This part turns a hobby servo's arm. Measure from its underside, z up along its axis, in mm.

- Driven at 10.85 from the axis by an 8-tooth pinion, module 0.7, 25°, shift +0.28, z 0 to 6.2; ratio 23:8.
- Lower bearing Ø10×2.5 at z 0, outer ring turning. Upper bearing, 6 bore×2.5, from z 9.74. A 0.7 ring seals the Ø6 shaft above it.
- A Ø14.6 wheel on the pinion's axis passes at z 6.2 to 9.5.
- Potentiometer shaft: Ø3, flats 1.8 apart, z 2.34 to 6.34; no play allowed.
- Case stops (radius 5.3 outwards, z 6.2 up) must halt it ±95° from the side opposite the pinion; their faces stand 1.2 beyond.
- Arm: 25-tooth spline, Ø5.9, 3.7 long, tip at z 17.74, with a 2.6 thread-forming screw.

Stall is 1.08 N m with 108 N across the spline. Damp, greased; 50,000 a year at a mid-market price.

Wheel, shaft, stop lug and spline are one moulding. At this volume and price that beats cutting metal, and nothing can slip between them.

The pinion pushes with 1.08 / 0.00805 = 134 N. Over a 5.8 mm face that is about 76 MPa nominal at the tooth root. Damp glass-filled nylon bears 105 and acetal only 65, so it is nylon. The root's notch effect uses up that margin in a hard stall.

The lower bearing is pressed into the wheel's underside, which saves height and leaves 2 mm of rim below the teeth. The shaft is 5.98 mm, so the upper inner ring slides on against a 6.65 mm collar. That collar still clears the passing wheel.

The potentiometer's socket narrows with its draft from 1.83 to 1.76 mm, closing on the 1.8 mm flats.

The lug reaches radius 6.9 and is 3 mm high. The 2.2 mm screw hole is 8 mm deep, leaving 3 mm of solid plastic above the socket.

CAD program (CadQuery, mm):

```python
"""Output gear."""

import cadquery as cq
from math import acos, cos, pi, radians, sin, sqrt, tan

DRAFT = 0.5
LEAD_IN = 0.3
BORE_LEAD_IN = 0.15
MODULE, TEETH, ANGLE, SHIFT, ADDENDUM = 0.7, 23, 25, -0.28, 0.9  # 134 N, 76 MPa
TIP_CLEARANCE, ROOT_RISE = 0.25, 0.4
BACKLASH, TOOTH_BEVEL = 0.04, 0.2  # mm in each mesh: with the bores' play, 1.1 degrees at the spline
FACE_1 = 1.0
FACE_2 = 1.9
FACE_4 = 5.8
GEAR_GAP = 0.4
END_PLAY = 0.18  # float of the servo's other gears, which run on pins; here it only helps to set this gear's height in the case
DECK_Z = 19.7
THRUST_H = 0.2
GEAR_1_Z = DECK_Z + THRUST_H + END_PLAY / 3
GEAR_2_Z = GEAR_1_Z + FACE_1 + GEAR_GAP
OUTPUT_Z = GEAR_2_Z + FACE_2 + GEAR_GAP
SPLINE_TEETH, SPLINE_D, SPLINE_ROOT_D, SPLINE_L, SPLINE_TOP_Z, SPLINE_BEVEL = 25, 5.9, 5.3, 3.7, 41.4, 0.25
ARM_SCREW_D = 2.2
ARM_SCREW_DEPTH = 8.0
LUG_R = 6.9
LUG_W = 2.4
LUG_H = 3.0
BEARING_BORE, BEARING_D, BEARING_W = 6.0, 10.0, 2.5
RING_T = 0.5
BEARING_PRESS = 0.02  # each outer ring, pressed home against a shoulder while its seat is still open
BEARING_SLIP = 0.02  # each inner ring slides on, so that nothing is pressed through the balls
UPPER_BEARING_Z = 33.4
COLLAR_D = 6.65
POT_SHAFT_D = 3.0
POT_FLATS = 1.8
SOCKET_PLAY, SOCKET_DEPTH = 0.03, 3.9  # the socket's draft closes on the flats, so the feedback has no play


def level(z):
    return cq.Workplane("XY", origin=(0, 0, z))


def turned(points):
    """A solid of revolution about the upright axis, from (radius, z) points."""
    return cq.Workplane("XZ").polyline(points).close().revolve(360, (0, 0, 0), (0, 1, 0))


def polar(r, angle):
    return r * cos(angle), r * sin(angle)


def gear_outline(first):
    """Involute teeth with fully rounded roots; the first tooth points to `first` degrees."""
    alpha, pitch = radians(ANGLE), 2 * pi / TEETH
    base = MODULE * TEETH / 2 * cos(alpha)
    root = wheel_tip - (2 * ADDENDUM + TIP_CLEARANCE) * MODULE
    foot = max(base, root + ROOT_RISE * MODULE)

    def half_angle(r):
        roll = acos(min(base / r, 1))
        return (pi / 2 + 2 * SHIFT * tan(alpha) - BACKLASH / MODULE / 2) / TEETH + tan(alpha) - alpha - tan(roll) + roll

    radii = [foot + (wheel_tip - foot) * f for f in (0, 0.1, 0.35, 0.65, 1)]
    half = half_angle(foot)
    plan = cq.Workplane("XY").moveTo(*polar(foot, radians(first) - half))
    for k in range(TEETH):
        at = radians(first) + k * pitch
        rising = [polar(r, at - half_angle(r)) for r in radii]
        falling = [polar(r, at + half_angle(r)) for r in reversed(radii)]
        plan = (
            plan.spline(rising[1:], includeCurrent=True)
            .threePointArc(polar(wheel_tip, at), falling[0])
            .spline(falling[1:], includeCurrent=True)
            .threePointArc(polar(root, at + pitch / 2), polar(foot, at + pitch - half))
        )
    return plan.close()


def tip_bevel(tip, z, size=TOOTH_BEVEL):
    """What a lead-in takes off the upper ends of teeth at z."""
    return turned([(tip - size, z), (tip + size, z), (tip + size, z - 2 * size)])


def bore(d, z, depth, lead_in=BORE_LEAD_IN):
    """A hole from z, up (depth > 0) or down, with a lead-in at its mouth."""
    step = lead_in if depth > 0 else -lead_in
    return turned([(0, z), (d / 2 + lead_in, z), (d / 2, z + step), (d / 2, z + depth), (0, z + depth)])


def flatted(z, play, grow=0.0):
    """The outline of the potentiometer shaft's socket."""
    r = POT_SHAFT_D / 2 + 2 * play + grow
    y = (POT_FLATS + play + 2 * grow) / 2
    x = sqrt(r**2 - y**2)
    return (
        level(z)
        .moveTo(-x, -y)
        .lineTo(x, -y)
        .threePointArc((r, 0), (x, y))
        .lineTo(-x, y)
        .threePointArc((-r, 0), (-x, -y))
        .close()
    )


top, shoulder = SPLINE_TOP_Z - OUTPUT_Z, UPPER_BEARING_Z - OUTPUT_Z
spline_z, shaft_r, pitch = top - SPLINE_L, (BEARING_BORE - BEARING_SLIP) / 2, 2 * pi / SPLINE_TEETH
wheel_tip = MODULE * (TEETH / 2 + ADDENDUM + SHIFT)

tooth = ((SPLINE_ROOT_D, -0.42), (SPLINE_D, -0.14), (SPLINE_D, 0.14), (SPLINE_ROOT_D, 0.42))
spline = (
    level(spline_z)
    .polyline([polar(d / 2, (k + part) * pitch) for k in range(SPLINE_TEETH) for d, part in tooth])
    .close()
    .extrude(SPLINE_L, taper=DRAFT)
    .cut(tip_bevel(SPLINE_D / 2, top, SPLINE_BEVEL))
)

# shaft with the upper bearing's seat and collar, wheel and stop lug
shaft = turned([
    (0, FACE_4), (COLLAR_D / 2 + 0.035, FACE_4), (COLLAR_D / 2, shoulder), (shaft_r, shoulder),
    (shaft_r, shoulder + BEARING_W), (shaft_r - 0.02, spline_z), (0, spline_z),
])
wheel = gear_outline(180 + 180 / TEETH).extrude(FACE_4).cut(tip_bevel(wheel_tip, FACE_4))
lug = level(FACE_4).box(LUG_R, LUG_W, LUG_H, centered=(False, True, False))
gear = spline.union(shaft).union(wheel).union(lug)

# seat for the lower bearing, and the potentiometer's socket with its lead-in
seat_d, relief_z = BEARING_D - BEARING_PRESS, BEARING_W + LEAD_IN
result = (
    gear.cut(bore(seat_d, 0, BEARING_W, lead_in=LEAD_IN))
    .cut(cq.Workplane("XY").circle(seat_d / 2 - RING_T).extrude(relief_z))
    .cut(flatted(relief_z, SOCKET_PLAY).extrude(SOCKET_DEPTH, taper=DRAFT))
    .cut(flatted(relief_z, SOCKET_PLAY, LEAD_IN).extrude(1.5 * LEAD_IN, taper=45))
    .cut(bore(ARM_SCREW_D, top, -ARM_SCREW_DEPTH, lead_in=0.1))
)
```
